Requirements for the back shell of a robot's head, which closes the space behind the screen. Positions are x from the middle, u up from the seam with the legs, and depth from the front face.

- It joins the front shell at depth 47.5, and the head is 95 mm deep. The outline at the joint is 487 mm wide.
- The front shell has four bosses, 6.5 mm across, ending at depth 20, at (±178, 118) and (±135, 62). They take 3.5 mm thread-forming screws from behind and should also align the two shells.
- An emergency stop button for a 16.2 mm hole and panels up to 3.5 mm sits at (-128, 124).
- A circuit board, 116 x 64 mm, centred at u 108, gives off heat behind the screen.
- A 2.4 GHz aerial is stuck inside.
- A camera window, 42 x 32 mm, on top is shared with the front shell.
- It comes off for service. 2,000 a year.

ABS suits this shell: it lets the aerial's signal through and moulds to the same curves as the front. The wall is 2.5 mm, which is within the stop button's panel range.

The screws have to reach bosses that end deep inside the head. Four hollow columns, 13 mm across at the tip, therefore run forward from the back wall to depth 18. Each has a 9 mm well for screw and driver and a 3 mm floor under the head. The front bosses enter the column ends by 2 mm, in flared bores that are 0.2 mm larger at the bottom, so the shells line up before a screw is turned. Four screws release the shell, but the leads of the stop button and the aerial still tie it to the circuit board and must be unplugged there before it is taken away.

Six slots, 90 x 3 mm at 10 mm pitch, lie behind the board and let its heat out. They are narrow enough to keep fingers away.

Columns, wells, slots and button hole all point front to back, so the mould opens that way without slides for them.

CAD program (CadQuery, mm):

```python
"""Head rear. x runs from the middle, y is the height u above the seam, and z points forward from the front face, so depth is -z."""

import math
import cadquery as cq

ARCH_WALL = 2.5  # head shells and upright covers
DRAFT = math.tan(math.radians(1))
CLEAR = {2.5: 2.9, 3: 3.4, 3.5: 3.9, 4: 4.5, 5: 5.5, 6: 6.6, 8: 9}  # clearance holes, ISO 273 medium
BOSS = 7
WELL, WELL_WALL, WELL_FLOOR = 9, 2, 3  # sunk seat of a shell screw
SIDES = (-1, 1)  # left and right, as seen from the front
INNER = 215  # half of the room between the uprights
ARCH_D, BEVEL_D = 95, 10
MID = ARCH_D / 2
CREASE_X, BULGE_X = (233, 234), (250, 243.5)  # at the shoulder, at the head
MITRE = math.tan(math.radians(13))  # the seam under the head rises outward
HEAD_ROWS = [  # edge of the flat face, crease, parting line
    ((0, 163), (0, 172), (0, 189)),
    ((78, 161), (79, 170), (78, 187)),
    ((140, 156), (143, 165), (142, 179)),
    ((183, 146), (190, 154), (192, 163)),
    ((208, 125), (218, 130), (226, 135)),
    ((218, 92), (229, 94), (239, 96)),
    ((219, 50), (233, 50), (243, 50)),
    ((217, 10), (CREASE_X[1], 10), (BULGE_X[1], 10)),
    ((216, -30), (CREASE_X[1], -30), (BULGE_X[1], -30)),
]
OPENING = [(0, 30), (90, 29.5), (155, 28), (185, 23.5), (203, 13.5), (INNER - 1.5, 0)]  # underside of the head
SCREEN_U = 100
TOP_WINDOW = (42, 32, 8)  # long, wide, high
HEAD_SCREWS = [(s * x, u) for s in SIDES for x, u in ((178, 118), (135, 62))]  # rear shell to front shell
STOP_AT, STOP_HOLE = (-128, 124), 16.2  # 16 mm panel device
HEAD_BOSS, HEAD_PILOT = 20, 2  # depth at which the bosses of the two head shells meet, and how far they enter each other


def both_sides(half):
    """A row of points from the middle outward, with its mirror image before it."""
    return [cq.Vector(-p.x, p.y, p.z) for p in half[:0:-1]] + half


def headings(points):
    """The direction of a row at each of its points."""
    last = len(points) - 1
    return [(points[min(k + 1, last)] - points[max(k - 1, 0)]).normalized() for k in range(len(points))]


def curve(points):
    return cq.Edge.makeSpline(points, parameters=[float(k) for k in range(len(points))])


def closed(edge, *corners):
    """An open curve, closed by straight lines through the corners."""
    run = [edge.endPoint(), *(cq.Vector(*c) for c in corners), edge.startPoint()]
    return cq.Wire.assembleEdges([edge, *(cq.Edge.makeLine(a, b) for a, b in zip(run, run[1:]))])


def peg(at, way, d, length, draft=DRAFT):
    """A round boss or core pin that is d across at its tip and grows along way."""
    return cq.Solid.makeCone(d / 2, d / 2 + draft * length, length, cq.Vector(*at), cq.Vector(*way))


def head_body(wall=0, face=0):
    """The front half of the head: a flat face, a bevel and a crown up to the parting line. With wall, the room in it."""
    def ring(depth):
        s = max(depth - BEVEL_D, 0) / (MID - BEVEL_D)
        points, slopes = [], []
        for row in HEAD_ROWS:
            edge, crease, parting = (cq.Vector(*p) for p in row)
            if depth < BEVEL_D:
                points.append(edge + (crease - edge) * (depth / BEVEL_D))
                slopes.append((crease - edge).Length / BEVEL_D)
            else:
                points.append(crease + (parting - crease) * (1.9 * s - 0.9 * s * s))
                slopes.append((parting - crease).Length * (1.9 - 1.8 * s) / (MID - BEVEL_D))
        points, slopes = both_sides(points), slopes[:0:-1] + slopes
        return closed(curve([
            p + cq.Vector(w.y, -w.x, 0) * (wall * math.hypot(1, g)) - cq.Vector(0, 0, depth)
            for p, w, g in zip(points, headings(points), slopes)
        ]))

    crease = BEVEL_D + 0.55 * wall
    crown = [ring(crease + (MID + bool(wall) - crease) * k / 3) for k in range(4)]
    bevel = cq.Solid.makeLoft([ring(face), crown[0]], True)
    return cq.Workplane(obj=bevel).union(cq.Solid.makeLoft(crown))


def under_head(wall=0):
    """The arch's opening and the mitred seams, with draft from the parting line."""
    def section(z):
        grow = wall + 1.2 * DRAFT * (z + MID)
        points = both_sides([cq.Vector(*p) for p in OPENING])
        vault = curve([p + cq.Vector(-w.y, w.x, 0) * grow + cq.Vector(0, 0, z) for p, w in zip(points, headings(points))])
        x, u, _ = vault.endPoint().toTuple()
        corners = [(x + 1, -60, z)] if wall else [(x + 60, u + 60 * MITRE, z), (x + 60, -60, z)]
        return closed(vault, *corners, *((-a, b, c) for a, b, c in corners[::-1]))

    return cq.Solid.makeLoft([section(2), section(-MID - 2)], True)


# the rear half mirrors the front half at the parting plane
parting = (0, 0, -MID)
shell = head_body().cut(under_head()).mirror("XY", parting)
room = head_body(ARCH_WALL, ARCH_WALL).cut(under_head(ARCH_WALL)).mirror("XY", parting)

# bosses of the shell screws
tips = [(x, u, HEAD_PILOT - HEAD_BOSS) for x, u in HEAD_SCREWS]
for tip in tips:
    room = room.cut(peg(tip, (0, 0, -1), WELL + 2 * WELL_WALL, ARCH_D))
shell = shell.cut(room)
for tip in tips:
    shell = shell.union(peg(tip, (0, 0, -1), WELL + 2 * WELL_WALL, MID + tip[2]))

# sunk screw seats
for x, u in HEAD_SCREWS:
    shell = (
        shell
        .cut(peg((x, u, -HEAD_BOSS - WELL_FLOOR), (0, 0, -1), WELL, ARCH_D))
        .cut(peg((x, u, -HEAD_BOSS + 1), (0, 0, -1), CLEAR[3.5], WELL_FLOOR + 2))
        .cut(peg((x, u, -HEAD_BOSS), (0, 0, 1), BOSS - 0.3, HEAD_PILOT + 1, 0.25))  # these centre the front shell's bosses
    )

# room for the level top window, half in each head shell
top_opening = (
    cq.Workplane("XZ", origin=(0, HEAD_ROWS[0][1][1], -MID))
    .ellipse(TOP_WINDOW[0] / 2 + 0.5, TOP_WINDOW[1] / 2 + 0.8)
    .extrude(-30)
)

stop_hole = (
    cq.Workplane("XY", origin=(*STOP_AT, -ARCH_D))
    .circle(STOP_HOLE / 2 + 0.1)
    .extrude(ARCH_WALL + 0.2, taper=2)
)

# vents over the interface board
vents = (
    cq.Workplane("XY", origin=(0, SCREEN_U, -ARCH_D))
    .rarray(1, 10, 1, 6)
    .slot2D(90, 3)
    .extrude(ARCH_WALL + 0.2, taper=2)
)

result = shell.cut(top_opening).cut(stop_hole).cut(vents)
```
